The brush deck of a scrubbing robot rises and falls on parallel links, and each of the four pivot lines needs one through pin: 6,000 a year.

Measured from the middle of the pin, two steel cheeks, 4 mm thick, stand from 38 to 42 mm on each side, with 10.2 mm holes. Outside them, from 43.3 to 49.3 mm, are the links, in flanged polymer bushes of 10 mm bore. The links swing about 13° a few times an hour. If the deck catches a sill at full drive, a pin sees 1.6 kN, half from each link. Everything is sprayed with detergent. The pin goes in from one side, and a service engineer must be able to take it out again. It is held at the far end by a DIN 6799 size 8 clip.

At 6,000 a year a headed pin is cheaper formed than cut, so it is cold headed from 304 wire and its clip groove is rolled. 304 resists the detergent and runs in the polymer bushes without grease.

The shank is 9.95 mm, an easy fit in 10 mm bushes. The links span 98.6 mm over their outer faces; the grip between head and groove is 99 mm, so 0.4 mm of end play keeps them free. The head is 14 × 3 mm, too large for the bush. The groove is 8 mm in diameter and 1.05 mm wide, and a tapered end starts the pin through the holes.

Each link pulls with 0.8 kN at 46.3 mm, and the cheek holds at 40 mm. That is 0.8 kN × 6.3 mm = 5 N m on a section modulus of 97 mm³, or 52 MPa. A 10 mm pin is ample, even for 304.

CAD program (FreeCAD, mm):

```python
"""Link pin."""

import FreeCAD as App
import Part
from FreeCAD import Vector


def turned(*corners):
    """A body of revolution about z through corners (diameter, z)."""
    pts = [Vector(d / 2, 0, z) for d, z in corners]
    face = Part.Face(Part.makePolygon(pts + pts[:1]))
    return face.revolve(Vector(0, 0, 0), Vector(0, 0, 1), 360)


CHEEK_Y = 38
CHEEK_T = 4
LINK_T = 6
LINK_Y = CHEEK_Y + CHEEK_T + 1.3
PIN_D, PIN_HEAD = 9.95, (14, 3)
LINK_GRIP = 2 * (LINK_Y + LINK_T) + 0.4


def pin_profile(grip):
    """Head below z = 0, and a groove for a DIN 6799 8 clip beyond the grip."""
    d, h = PIN_HEAD
    return [(d, -h), (d, 0), (PIN_D, 0), (PIN_D, grip), (8, grip), (8, grip + 1.05), (PIN_D, grip + 1.05), (PIN_D, grip + 3.2), (PIN_D - 1.6, grip + 4)]


grip = LINK_GRIP

pin = turned((0, -PIN_HEAD[1]), *pin_profile(grip), (0, grip + 4))

result = pin
Part.show(result)
```
